- The pin is the elbow of a folding door closer arm: it is fixed in one link and the other swings on it.
- Datum: the lower face of the upper link, a steel bar 5 mm thick with a 7 mm hole.
- Below the bar, a steel eye with two plastic bushes turns on the pin. The bore is 8 mm, with 0.5 mm chamfers at its mouths. The stack is 14.8 mm long and must stay free.
- The lower link is centred on that stack. It is 18 mm tall along the pin and starts 9.5 mm from the pin's axis. It must clear the bar while tilting 6° either way about a cross axis 16 mm from the pin.
- A 12 × 1 mm washer with a 4.3 mm hole keeps the eye on.
- Load: 400 N sideways at mid-stack, either way.
- 200,000 a year, indoors, black.

Tilted 6°, the lower link's corner reaches 9 cos 6° + 6.5 sin 6° = 9.6 mm above its centreline. Half the journal gives only 7.55 mm, so a 2.5 mm collar under the bar makes up the rest and leaves some air.

The journal is 7.8 mm, for 0.2 mm of play, and 15.1 mm long, so the stack keeps 0.3 mm of end play. It is a cantilever: 400 × 7.55 / 46.6 mm³ = 65 MPa at the collar, where a 0.5 mm radius eases the notch. The collar is 14 mm across. Levered about its edge, it pulls the 7 mm tenon with 400 × 10.05 / 7 = 574 N, or 15 MPa.

It is cold headed from C10C, soft enough to rivet, and black zinc plated. The tenon is riveted over to 10 mm on top of the bar. The tail steps down to 4.3 mm, so riveting clamps the washer against a shoulder and leaves the eye free.

The part in CadQuery (millimetres):

```python
"""Elbow pin. The collar's seat lies at z = 0; both ends are riveted over."""

import cadquery as cq

ARM_T = 5
PIN_D, ROOT_R, HEAD_R = 7.8, 0.5, 0.8
COLLAR_D, COLLAR_H = 14, 2.5  # the elbow pin's seat under the arm
ELBOW_TENON_D = 7
ELBOW_SET_D, ELBOW_SET_H = 10, 1.3  # the riveted end on top of the arm
TAIL_SET_D, TAIL_SET_H = 7, 1.5  # the riveted end under the washer
WASHER_HOLE = 4.3
WASHER_T = 1
FLANGE_T = 1.9
END_PLAY = 0.3
CLIP_W = 11
JOURNAL = CLIP_W + 2 * FLANGE_T + END_PLAY

pin = (
    cq.Workplane("XY")
    .circle(COLLAR_D / 2)
    .extrude(-COLLAR_H)
    .faces("<Z")
    .workplane()
    .circle(PIN_D / 2)
    .extrude(JOURNAL)
)
pin = pin.edges("%CIRCLE").edges(">>Z[1]").edges(cq.selectors.RadiusNthSelector(0)).fillet(ROOT_R)
pin = (
    pin.faces(">Z")
    .workplane()
    .circle(ELBOW_TENON_D / 2)
    .extrude(ARM_T)
    .faces("<Z")
    .workplane()
    .circle(WASHER_HOLE / 2)
    .extrude(WASHER_T)
    .faces(">Z")
    .workplane()
    .circle(ELBOW_SET_D / 2)
    .extrude(ELBOW_SET_H)
    .faces("<Z")
    .workplane()
    .circle(TAIL_SET_D / 2)
    .extrude(TAIL_SET_H)
)
pin = pin.faces("<Z or >Z").edges().fillet(HEAD_R)

result = pin
```
